Four posts hold the top plate of a small quadcopter 18.0 mm above its deck plate, and I need one design for all of them, 1,600 a year.

Take the deck plate's upper face as datum. An M2 screw comes up through that plate and another comes down through the top plate; each reaches up to 4.5 mm into the post. A printed sleeve slides down over the post and will be bored to suit it. Just under the top plate a stock O-ring, 3.5 mm bore and 1 mm cord, has to sit snugly round the post.

At full thrust the battery and an action camera press down with 9 N together; assume that one post may take it all. The airframe vibrates, and every gram counts.

The O-ring settles the diameter: at 3.6 mm the post stretches its 3.5 mm bore slightly, so the ring stays where it is put. The length is the 18 mm between the plates.

I turn it from 6061-T6 bar, which is light and takes a clean M2 thread. Each end has a blind hole with 5.6 mm of thread, 1.1 mm more than the longest screw needs. The core drilling goes 7.2 mm deep, and about 2.6 mm of solid metal remains between the two drill points.

Round the thread the wall is 0.8 mm. Its area is about 7 mm², so 9 N gives 1.3 MPa. The 0.15 mm chamfers at both ends let the O-ring and the sleeve slide on without being cut. Both ends are alike, so the post cannot be fitted upside down.

CAD program (CadQuery, mm):

```python
"""Post."""

import math
import cadquery as cq

stack_room = 18
m2 = 2
m2_core = 1.6
tap_depth, core_depth, tap_mouth = 5.6, 7.2, 2.3
post_d = 3.6
post_edge = 0.15


def tapped_hole():
    """A blind M2 hole under the plane, with its core drilling."""
    point = m2_core / 2 / math.tan(math.radians(59))
    return (
        cq.Workplane("XZ")
        .polyline([
            (0, 0),
            (0, -core_depth - point),
            (m2_core / 2, -core_depth),
            (m2_core / 2, -tap_depth),
            (m2 / 2, -tap_depth),
            (m2 / 2, (m2 - tap_mouth) / 2),
            (tap_mouth / 2, 0),
        ])
        .close()
        .revolve(360, (0, 0, 0), (0, 1, 0))
    )


post_l = stack_room
length = post_l

post = (
    cq.Workplane("XY")
    .circle(post_d / 2)
    .extrude(length)
    .edges("%CIRCLE")
    .chamfer(post_edge)
    .cut(tapped_hole().translate((0, 0, length)))
    .cut(tapped_hole().rotate((0, 0, 0), (1, 0, 0), 180))
)

result = post
```
